One of the felling head's saws cuts the notch. Its bar is carried by an arm that swings about the saw motor's shaft, pushed by a ram. Ten arms a year.

Datum: shaft axis, x along the bar.
- The arm turns on a fixed bronze sleeve of 79.92 mm diameter. Between the sleeve's flange and a thrust washer there is 19.0 mm.
- Two M12 screws clamp the bar to the arm at x = 95 and 145, y = 0, and reach about 15 mm into it.
- A tensioning block is held on by two M8 screws from the arm's far side, at x = 200, y = ±19.
- The ram's 20 mm pin sits 90 mm from the axis, at 70° from the bar.

The ram pushes with 7 kN, or 16 kN if a valve sticks. The bar's tip is nearly 700 mm out, so play in the bearing shows there. Sawdust and chain oil are everywhere.

Play is the main problem: 0.1 mm of tilt at the sleeve grows several times by the bar's tip. So the arm is a flat plate whose bore and both faces are ground.

It is laser-cut from 19 mm S355, whose rolled thickness would jam in the 19.0 mm gap. Ground to 18.6 mm, it has 0.4 mm of end play. The bore is cut undersize and ground to 80.1 mm, 0.18 mm over the sleeve.

The outline is a band drawn tight round three circles: 56 mm radius at the bore, 36 mm at the tensioning block and 22 mm at the ram's pin. That leaves 16 mm of metal round the bore. A stuck valve gives 16 kN × 90 mm = 1.44 kN·m, and across the bore that is about 58 MPa.

The M12 holes are tapped through the arm, so the bar comes off from one side without nuts. The M8 screws pass through 9 mm holes. The pin's hole is reamed to 20 mm.

The model, in FreeCAD:

```python
"""Notch swing arm."""

import math
import FreeCAD as App
import Part
from FreeCAD import Vector


def polar(r, angle, centre=(0, 0)):
    return centre[0] + r * math.cos(math.radians(angle)), centre[1] + r * math.sin(math.radians(angle))


def heading(a, b):
    return math.degrees(math.atan2(b[1] - a[1], b[0] - a[0]))


BAR_SCREWS = [(95, 0), (145, 0)]
DRAW_X = (190, 210)
DRAW_SCREWS = [(200, -19), (200, 19)]
ARM_T = 18.6
SLEEVE_D = 80
SAW_LEVER = 90
NOTCH_LEVER = 70


def sized(points, d):
    return [(x, y, d) for x, y in points]


def tangents(circles):
    """For circles (x, y, r) listed anticlockwise: the outward angle of the tangent that leaves each one."""
    return [heading(a, b) - math.degrees(math.acos((a[2] - b[2]) / math.dist(a[:2], b[:2]))) for a, b in zip(circles, [*circles[1:], circles[0]])]


def lobes(*circles):
    """The outline of a link or lever: a band drawn tight round circles (x, y, r), listed anticlockwise."""
    leaves, edges = tangents(circles), []
    for i, c in enumerate(circles):
        start, after = leaves[i - 1], circles[(i + 1) % len(circles)]
        turn = (leaves[i] - start) % 360
        arc = [Vector(*polar(c[2], start + turn * s, c), 0) for s in (0, 0.5, 1)]
        edges.append(Part.Arc(*arc).toShape())
        edges.append(Part.LineSegment(arc[2], Vector(*polar(after[2], leaves[i], after), 0)).toShape())
    return Part.Face(Part.Wire(edges))


SWING_BORE = SLEEVE_D + 0.1


def swing_arm(lever):
    """The arm that carries the bar, with its lever at that angle from the bar. Its bore and both faces are ground."""
    pin, nose = (*polar(SAW_LEVER, lever), 22), (DRAW_X[0], 0, 36)
    arm = lobes(nose, pin, (0, 0, 56)).extrude(Vector(0, 0, ARM_T))
    holes = [(0, 0, SWING_BORE), (*pin[:2], 20), *sized(BAR_SCREWS, 12), *sized(DRAW_SCREWS, 9)]
    return arm.cut([Part.makeCylinder(d / 2, ARM_T + 2, Vector(x, y, -1)) for x, y, d in holes])


result = swing_arm(NOTCH_LEVER)
Part.show(result)
```
